Each finger link of a gripper has a plastic body with a metal strip on either side that takes the load. Please design the strip. There are twelve in a gripper, so 3,600 a year.

It runs between two pins of 2.96 mm diameter, 60 mm apart, and turns on them. Between the pins the link must bow at least 7 mm to one side, to leave room for round objects. The plastic body will be shaped to your outline and fixed against your inner face. On the outside, a screw head on the pin's end leaves 2 mm for the strip's thickness. Keep the eyes under 8 mm across, so they clear the next link.

The worst pull is 107 N along the line between the pins, when the gripper hooks a heavy load with the points of its claws. It works outdoors, and we want it light.

A flat curved strip with two holes is laser work. Aluminium 5052-H32 stands the weather and needs no bending here; the sheet is 2 mm, as the pin allows.

The centre line is an arc that bows 8.5 mm. That bow sets the strength, because a 107 N pull has an 8.5 mm lever at the middle: 0.91 N m on a strip 4.5 mm wide and 2 mm thick gives 135 MPa, plus 12 MPa of direct pull. The two add up to 147 MPa, and the alloy's guaranteed minimum yield is about 160 MPa, so the strip holds even if the bonded plastic body gives no help. A strip 4 mm wide would come to 184 MPa. The alloy typically yields at about 190 MPa, so a typical one would just hold, but that is 15% over the guaranteed minimum, and a weaker sheet could bend for good. The finger is still to be proof loaded.

The eyes are 6.6 mm across, which leaves 1.8 mm round a 3 mm hole, and they blend into the strip with 3 mm fillets. A laser-cut hole is too rough for a pivot, so the holes are cut small, then drilled and reamed in a jig that also holds the 60 mm spacing. Tumbling takes the burrs off.

CAD program (FreeCAD, mm):

```python
"""Side link."""

import math

import FreeCAD as App
import Part
from FreeCAD import Vector

LINK_L = 60
LINK_SAG = 8.5
LINK_W = 4.5
LINK_T = 2
EYE_D = 6.6
PIN_D = 3
NECK_R = 3

# Centreline arc through both pins
ARC_R = ((LINK_L / 2) ** 2 + LINK_SAG ** 2) / (2 * LINK_SAG)
ARC_C = Vector(LINK_L / 2, ARC_R - LINK_SAG, 0)
HALF_ANGLE = math.asin(LINK_L / 2 / ARC_R)


def neck(side):
    """Fillet from link edge to left eye: start, middle and end point.

    side is 1 for the outer (lower) edge, -1 for the inner (upper) edge.
    """
    edge_r = ARC_R + side * LINK_W / 2
    r = edge_r + side * NECK_R
    d = EYE_D / 2 + NECK_R
    a = HALF_ANGLE - math.acos((ARC_R ** 2 + r ** 2 - d ** 2) / (2 * ARC_R * r))
    direction = Vector(-math.sin(a), -math.cos(a), 0)
    center = ARC_C + direction * r
    on_edge = ARC_C + direction * edge_r
    on_eye = center * (EYE_D / 2 / d)
    to_middle = (on_edge + on_eye) * 0.5 - center
    middle = center + to_middle * (NECK_R / to_middle.Length)
    return on_edge, middle, on_eye


def opposite(p):
    return Vector(LINK_L - p.x, p.y, p.z)


def arc(a, b, c):
    return Part.Arc(a, b, c).toShape()


def link_outline(hole):
    low_edge, low_mid, low_eye = neck(1)
    top_edge, top_mid, top_eye = neck(-1)
    eye_tip = Vector(-math.cos(HALF_ANGLE), math.sin(HALF_ANGLE), 0) * (EYE_D / 2)
    outline = Part.Wire([
        arc(low_edge, Vector(LINK_L / 2, -LINK_SAG - LINK_W / 2, 0), opposite(low_edge)),
        arc(opposite(low_edge), opposite(low_mid), opposite(low_eye)),
        arc(opposite(low_eye), opposite(eye_tip), opposite(top_eye)),
        arc(opposite(top_eye), opposite(top_mid), opposite(top_edge)),
        arc(opposite(top_edge), Vector(LINK_L / 2, -LINK_SAG + LINK_W / 2, 0), top_edge),
        arc(top_edge, top_mid, top_eye),
        arc(top_eye, eye_tip, low_eye),
        arc(low_eye, low_mid, low_edge),
    ])
    face = Part.Face(outline)
    for x in (0, LINK_L):
        circle = Part.makeCircle(hole / 2, Vector(x, 0, 0))
        face = face.cut(Part.Face(Part.Wire([circle])))
    return face.Faces[0]


sketch = link_outline(PIN_D).translated(Vector(0, 0, -LINK_T / 2))
result = sketch.extrude(Vector(0, 0, LINK_T))
Part.show(result)
```
